The removable head of a 96-channel pipetting workstation hangs under this floor, which moves up and down with the lift. In mm from the head's centre, y rearward.
- Above: two arms, 12 thick, at x ±63, with M5 threads at y ±32.
- Below: the head's two ears, x 56 to 72 on each side, y ±23, lie flat against the floor. The head slides in from the front until notches in the ears meet two 4 mm pins, 12 long, at x ±66, y 18; 5 mm of each pin must show.
- Clamps under the ears: M4 screws at x ±77.5, y ±16 enter 8.5 deep.
- A piston plate, 110 x 76, travels through the floor and leaves with the head.
- Picking up tips pushes the ears up with 1,000 N; ejecting pulls the clamps down with 610 N.
- The column's front is at y 63.
- Wiped with 70% ethanol. 200 a year.

Because the head and its piston plate leave together toward the front, the floor can't be a closed frame. It is a U of 190 x 102 mm, milled from 12 mm aluminium 6061-T6 and anodised. The opening is 113 mm wide, 1.5 mm clear of the piston plate at the sides and rear. A web 15.5 mm deep joins the legs behind it.

The open shape costs little strength, since each ear lies directly under an arm. The 500 N on each side passes straight up as pressure, 500 / (12 x 46), about 1 MPa, and hardly bends the legs.

The arm screws come from below. Their 5 mm heads sit in recesses 5.5 mm deep, or the ears would catch on them when the head slides past.

The pins are pressed 7 mm into holes of 3.98 mm, leaving 5 mm to locate the head. The clamp threads go through the full 12 mm.

The part in build123d (millimetres):

```python
"""Carriage floor."""

from typing import NamedTuple
from build123d import *

UP, DOWN, RIGHT, LEFT, AFT, FORE = (0, 0, 1), (0, 0, -1), (1, 0, 0), (-1, 0, 0), (0, 1, 0), (0, -1, 0)
CUT = Mode.SUBTRACT
PITCH = {3: 0.5, 4: 0.7, 5: 0.8, 6: 1, 8: 1.25}
CLEARANCE = {3: 3.4, 4: 4.5, 5: 5.5, 6: 6.6}
COUNTERBORE = {3: 6.5, 4: 7.8, 5: 9.5, 6: 11}
WASHER = {4: (9, 4.3, 0.8), 5: (10, 5.3, 1)}
FOOT_H = 17
BASE_T = 18
DECK = FOOT_H + BASE_T
SHEET = 1.52
GAP = 0.5
BACK = 171
TOP = 678
BACK_IN = BACK - SHEET
FRONT_X = 98
FRONT_PLAY = 0.25
FIXING_X = 143
SLOT_Z = (183, 480)
FACE = -179
SEAM = -143
WALL = 3
BRACE_SCREW_Z = 617
WINDOW_Z = 545.5
SCREEN = (244, 160, 20)
SCREEN_BOSS = 8
HEAD_Y = -63
WELL = 9
STATION = 135
STATIONS = [STATION * (k - 1.5) for k in range(4)]
COLUMNS = [STATIONS[2] + WELL * k for k in range(1, 12)]  # one column of tips steps across the first plate
TRAY_Z = 78
PEDESTAL_H = 30
PEDESTAL_SEAT = 13
TRAY_RAIL_Y = 33
TRAY_BLOCK_X = 38
BAR_L = 480
BAR_H = 11.11
BAR_Y = -11
BAR_Z = TRAY_Z - BAR_H
TRAY_SENSORS = [(-64, 15), (-72, -1), (-88, 7)]
CODES = [(0, 1), (0, 2), (1, 2), (0,)]
COLUMN_CODE = (2,)
FLAGS = [(x, TRAY_SENSORS[k]) for x, code in zip(STATIONS + COLUMNS, CODES + [COLUMN_CODE] * len(COLUMNS)) for k in code]
BLOCK_Z = 237
BLOCK_H = 53
SEAL_PLATE_H = 16
SEAL_Z = BLOCK_Z + BLOCK_H
FLOOR_Z = SEAL_Z + SEAL_PLATE_H
BLOW_OUT = 2
EJECT = 13
SLAT_Z = FLOOR_Z + BLOW_OUT + EJECT
SLAT_T = 1.9
PISTON_PLATE, PISTON_PLATE_Z = (110, 76, 10), SLAT_Z + SLAT_T
HEAD_SCREWS = [(x * WELL, HEAD_Y + y * WELL) for x in (-5, 0, 5) for y in (-3, 3)]
HEAD_PIN = 4
PIN_L = 12
PIN_PRESS = 0.02
PIN_OUT = 5
HEAD_PINS = [(-66, 18), (66, 18)]  # the head slides in from the front until the notches of its ears meet them
PLATE = 12
FRAME_TOP = SLOT_Z[1]
UPRIGHT_T = 15
UPRIGHT_Z = 150
LIP = 1.5  # rails, blocks and arms are pushed against milled edges of this height, which keep the nozzles level
ARM_X = 63
ARM_Z = FLOOR_Z + PLATE
ARM_TOP = 435
FLOOR_X, FLOOR_Y = 95, (-110, -8)
SADDLE_Y = 58
LIFT_RAIL_X = 38
LIFT_RAIL_Z = 315
LIFT_BLOCK_Z = (330, 405)
SCREW_Y = 34
BRACKET_Z = 352
DRIVE_T = 15
DRIVE_X = 38
DRIVE_LEG = 11
MOTOR_Z = 558
BEARING_Z = FRAME_TOP + DRIVE_T
BEARING_HOLES = 29.7
MOTOR_HOLES = 47.14
MOTOR_FLANGE = 5
RAM_Z, RAM_H, RAM_FOOT, RAM_Y = PISTON_PLATE_Z + PISTON_PLATE[2], 63, 10, (-81, -29)
RAM_SCREW_X = 36
PUMP_RAIL_Z = 375
PUMP_BLOCK_Z = 364
HANGER_T = 10
BRIDGE_TOP = ARM_TOP + PLATE
BOARD = (130, 100, 1.6)
BOARD_Z = 390
BOARD_HOLES = (120, 90)
STANDOFF = 10
INLET_Z = 80
INLET_T = 1.9
INLET_Y = BACK_IN - GAP
POST_X = 34
POST_Y = -45
POST_Z = 515


class Guide(NamedTuple):
    """A miniature profile rail and its block."""
    rail_w: float
    rail_h: float
    height: float
    width: float
    length: float
    lift: float
    holes: tuple


class Nut(NamedTuple):
    """A flanged nut on a lead or ball screw."""
    d: float
    lead: float
    body: float
    length: float
    flange: float
    flange_t: float
    holes: float
    m: int


class Bolts(NamedTuple):
    """Like screws of one joint: their heads bear at the seats and point along way; the thread begins after the grip."""
    m: int
    length: float
    grip: float
    way: tuple
    seats: list
    standard: str = "ISO4762"


def corners(a, b, u=0, v=0):
    return [(u + i * a / 2, v + j * b / 2) for i in (-1, 1) for j in (-1, 1)]


def row(count, step, middle=0):
    return [middle + step * (k - (count - 1) / 2) for k in range(count)]


def level(spots, z):
    return [(x, y, z) for x, y in spots]


def both(x):
    return -x, x


MGN12C, MGN15H = Guide(12, 8, 13, 27, 34.7, 3, (15, 20)), Guide(15, 10, 16, 32, 58.8, 4, (25, 25))
PUMP_NUT = Nut(10, 2, 16, 20, 32, 5, 17, 3)
TRAY_HOLES, LIFT_HOLES, PUMP_HOLES = (0, *both(75), *both(175), *both(250)), row(7, 40), row(3, 40)
LIFT_RAIL_Y, HANGER_Y = SADDLE_Y + PLATE + MGN15H.height, RAM_Y[1] + MGN15H.height
UPRIGHT_Y = LIFT_RAIL_Y - LIP
BAY_Y, FRAME_X = UPRIGHT_Y + UPRIGHT_T, FRONT_X + PLATE
SUPPLY_Y, SUPPLY_HOLES = BAY_Y + INLET_T, (UPRIGHT_Z + 35, UPRIGHT_Z + 113)
TRAY_BLOCKS = [(x, HEAD_Y + y) for y in both(TRAY_RAIL_Y) for x in both(TRAY_BLOCK_X)]
LIFT_BLOCKS = [(x, z) for x in both(LIFT_RAIL_X) for z in LIFT_BLOCK_Z]
BOLTS = {  # those of frame, drives and head are set with thread lock, as are set and shoulder screws, nozzles and stripper rods
    "Frame screw": Bolts(6, 25, 11.5, DOWN, [(x, y, DECK - 11.5) for x in both(FRONT_X + PLATE / 2) for y in (14, 80, 146)]),
    "Pedestal screw": Bolts(5, 25, PEDESTAL_SEAT + WASHER[5][2], UP, level(corners(256, 44, 0, HEAD_Y), DECK + PEDESTAL_SEAT + WASHER[5][2])),
    "Upright screw L": Bolts(6, 25, PLATE, LEFT, [(-FRAME_X, UPRIGHT_Y + UPRIGHT_T / 2, z) for z in row(4, 90, 305)]),
    "Upright screw R": Bolts(6, 25, PLATE, RIGHT, [(FRAME_X, UPRIGHT_Y + UPRIGHT_T / 2, z) for z in row(4, 90, 305)]),
    "Drive plate screw": Bolts(6, 25, DRIVE_T, UP, [(x, y, BEARING_Z) for x in both(FRONT_X + PLATE / 2) for y in (SCREW_Y, 70)]),
    "Drive screw": Bolts(5, 20, 9.5, DOWN, level(corners(2 * DRIVE_X - DRIVE_LEG, 30, 0, SCREW_Y), BEARING_Z - 9.5)),
    "Bearing screw": Bolts(4, 20, 10, UP, level(corners(BEARING_HOLES, BEARING_HOLES, 0, SCREW_Y), BEARING_Z + 10)),
    "Lift motor screw": Bolts(4, 12, MOTOR_FLANGE, UP, level(corners(MOTOR_HOLES, MOTOR_HOLES, 0, SCREW_Y), MOTOR_Z + MOTOR_FLANGE)),
    "Lift rail screw": Bolts(3, 12, 5.5, FORE, [(x, LIFT_RAIL_Y - 5.5, LIFT_RAIL_Z + z) for x in both(LIFT_RAIL_X) for z in LIFT_HOLES]),
    "Lift block screw": Bolts(3, 12, 8.5, FORE, [(x, SADDLE_Y + 3.5, z) for at in LIFT_BLOCKS for x, z in corners(*MGN15H.holes, *at)]),
    "Bracket screw": Bolts(5, 16, 6.5, AFT, [(x, SADDLE_Y + 6.5, z) for x, z in corners(30, 18, 0, BRACKET_Z + 24)]),
    "Arm screw": Bolts(5, 16, 6.5, AFT, [(x, SADDLE_Y + 6.5, z) for x in both(ARM_X) for z in row(3, 48, (ARM_Z + ARM_TOP) / 2)]),
    "Floor screw": Bolts(5, 16, 6.5, DOWN, level(corners(2 * ARM_X, 64, 0, HEAD_Y), ARM_Z - 6.5)),
    "Bridge screw": Bolts(5, 20, PLATE, UP, level(corners(2 * ARM_X, 64, 0, HEAD_Y), BRIDGE_TOP)),
    "Hanger screw": Bolts(5, 20, PLATE, UP, [(x, HANGER_Y + HANGER_T / 2, BRIDGE_TOP) for x in both(25)]),
    "Pump rail screw": Bolts(3, 12, 5.5, FORE, [(0, HANGER_Y - 5.5, PUMP_RAIL_Z + z) for z in PUMP_HOLES]),
    "Pump block screw": Bolts(3, 20, 16.5, FORE, [(x, RAM_Y[1] - 16.5, z) for x, z in corners(*MGN15H.holes, 0, PUMP_BLOCK_Z)]),
    "Pump nut screw": Bolts(3, 12, PUMP_NUT.flange_t, UP, level(corners(PUMP_NUT.holes, PUMP_NUT.holes, 0, HEAD_Y), RAM_Z + RAM_H + PUMP_NUT.flange_t)),
    "Pump motor screw": Bolts(4, 12, MOTOR_FLANGE, UP, level(corners(MOTOR_HOLES, MOTOR_HOLES, 0, HEAD_Y), BRIDGE_TOP + MOTOR_FLANGE)),
    "Slat screw": Bolts(3, 8, SLAT_T, DOWN, level(HEAD_SCREWS, SLAT_Z)),  # at the end of the stroke their heads enter the seal plate's counterbores
    "Head screw": Bolts(3, 16, 9, UP, level(HEAD_SCREWS, SEAL_Z + 9)),
    "Tray rail screw": Bolts(3, 8, 3.5, DOWN, [(x, HEAD_Y + y, TRAY_Z - 3.5) for y in both(TRAY_RAIL_Y) for x in TRAY_HOLES]),
    "Tray block screw": Bolts(3, 20, 17, DOWN, [(x, y, DECK + PEDESTAL_H - 17) for at in TRAY_BLOCKS for x, y in corners(*MGN12C.holes, *at)]),
    "Bar screw": Bolts(3, 12, 8, DOWN, [(x, HEAD_Y + BAR_Y, TRAY_Z - 8) for x in (*both(BAR_L / 2 - 8), *both(BAR_L / 2 - 25))]),
    "Flag screw": Bolts(3, 5, 0, DOWN, [(at + x, HEAD_Y + y, TRAY_Z) for at, (x, y) in FLAGS]),
    "Supply screw": Bolts(3, 5, INLET_T, FORE, [(0, BAY_Y, z) for z in SUPPLY_HOLES]),
    "Supply plate screw": Bolts(4, 8, INLET_T, AFT, [(x, SUPPLY_Y, z) for x in both(55) for z in SUPPLY_HOLES], "ISO7380"),
    "Board screw": Bolts(3, 8, BOARD[2], AFT, [(x, BAY_Y + STANDOFF + BOARD[2], z) for x, z in corners(*BOARD_HOLES, 0, BOARD_Z)]),
    "Inlet screw": Bolts(3, 10, 2 + INLET_T, AFT, [(x, INLET_Y + 2, INLET_Z) for x in both(20)], "ISO7380"),
    "Inlet bracket screw": Bolts(4, 8, INLET_T, UP, [(x, INLET_Y - 18, DECK + INLET_T) for x in both(52)], "ISO7380"),
    "Front screw L": Bolts(4, 16, PLATE + FRONT_PLAY, LEFT, [(-FRAME_X, 14, z) for z in row(3, 165, 275)]),
    "Front screw R": Bolts(4, 16, PLATE + FRONT_PLAY, RIGHT, [(FRAME_X, 14, z) for z in row(3, 165, 275)]),
    "Side screw": Bolts(4, 16, 11.5, DOWN, [(x, y, DECK - 11.5) for x in both(FIXING_X) for y in (58, 122)]),
    # These three take no thread lock: eased by one turn, they let the hood lift off and the head slide out on its clamps
    "Hood screw": Bolts(4, 8, SHEET, FORE, [(x, FLOOR_Y[0], (ARM_Z + ARM_TOP) / 2) for x in both(ARM_X)], "ISO7380"),
    "Ram screw": Bolts(4, 20, RAM_FOOT + WASHER[4][2], UP, [(x, HEAD_Y, RAM_Z + RAM_FOOT + WASHER[4][2]) for x in both(RAM_SCREW_X)]),
    "Clamp screw": Bolts(4, 16, 7.5, DOWN, level(corners(155, 32, 0, HEAD_Y), FLOOR_Z - 7.5)),
    "Mast screw": Bolts(4, 8, SHEET, UP, [(POST_X + u, POST_Y, BRIDGE_TOP + SHEET) for u in (12, 22)], "ISO7380"),
    "Post screw": Bolts(4, 8, SHEET, FORE, [(-POST_X - u, -SHEET, POST_Z) for u in (12, 22)], "ISO7380"),
    "Screen screw": Bolts(4, 8, 2, AFT, [(x, FACE + WALL + SCREEN_BOSS + 2, z) for x, z in corners(200, SCREEN[1] + 16, 0, WINDOW_Z)], "ISO7380"),
    "Bezel screw": Bolts(4, 8, SHEET, AFT, [(x, SEAM + SHEET, 480) for x in both(FIXING_X)], "ISO7380"),
    "Brow screw": Bolts(4, 8, 2 * SHEET, AFT, [(x, SEAM + 2 * SHEET, BRACE_SCREW_Z) for x in both(FIXING_X)], "ISO7380"),
    "Brace screw": Bolts(4, 8, SHEET, AFT, [(x, SHEET, BRACE_SCREW_Z) for x in both(70)], "ISO7380"),
    "Back screw": Bolts(4, 8, SHEET, AFT, [(x, BACK, z) for x in both(FIXING_X) for z in row(3, 265, 340)], "ISO7380"),
    "Top screw": Bolts(4, 8, SHEET, UP, [(x, y, TOP) for y in (13, BACK - 13) for x in both(70)], "ISO7380"),
}
PEDESTAL_AT, TRAY_AT, BAR_AT, BLOCK_AT, SEAL_AT, FLOOR_AT, SLAT_AT, PISTON_PLATE_AT, RAM_AT, BRIDGE_AT = (
    Vector(0, HEAD_Y, z) for z in (DECK, TRAY_Z, BAR_Z, BLOCK_Z, SEAL_Z, FLOOR_Z, SLAT_Z, PISTON_PLATE_Z, RAM_Z, ARM_TOP))


def facing(spot, way):
    """A place whose z points along way."""
    return Location(Plane(spot, x_dir=AFT if Vector(way).X else RIGHT, z_dir=way))


def disc(d, z0, z1, mode=Mode.ADD):
    with Locations((0, 0, (z0 + z1) / 2)):
        Cylinder(d / 2, z1 - z0, mode=mode)


def drill(spots, way, d, depth):
    """Holes that open toward way."""
    with Locations(*[facing(spot, way) for spot in spots]):
        disc(d, -depth, 0, CUT)


def tap(spots, way, m, depth):
    drill(spots, way, m, depth)
    drill(spots, way, m - PITCH[m], depth + 3 * PITCH[m])


def seats(name, at=Vector(), deeper=0):
    return [Vector(seat) - at - Vector(BOLTS[name].way) * deeper for seat in BOLTS[name].seats]


def clearance_holes(at, *names, sunk=0):
    for name in names:
        bolts = BOLTS[name]
        drill(seats(name, at), bolts.way, CLEARANCE[bolts.m], bolts.grip)
        if sunk:
            drill(seats(name, at, -sunk), bolts.way, COUNTERBORE[bolts.m], sunk)


def tapped_holes(at, *names, through=0):
    for name in names:
        bolts = BOLTS[name]
        tap(seats(name, at, bolts.grip), bolts.way, bolts.m, through or bolts.length - bolts.grip + 2 * PITCH[bolts.m])


with BuildPart() as floor:
    with BuildSketch():
        with Locations((0, sum(FLOOR_Y) / 2 - HEAD_Y)):
            RectangleRounded(2 * FLOOR_X, FLOOR_Y[1] - FLOOR_Y[0], 3)
        with Locations((0, PISTON_PLATE[1] / 2 + 1.5)):  # open to the front
            RectangleRounded(PISTON_PLATE[0] + 3, 2 * PISTON_PLATE[1], 6, align=(Align.CENTER, Align.MAX), mode=CUT)
    extrude(amount=PLATE)
    clearance_holes(FLOOR_AT, "Floor screw", sunk=PLATE)
    tapped_holes(FLOOR_AT, "Clamp screw", through=PLATE)
    drill(level(HEAD_PINS, 0), DOWN, HEAD_PIN - PIN_PRESS, PIN_L - PIN_OUT)

result = floor.part
```
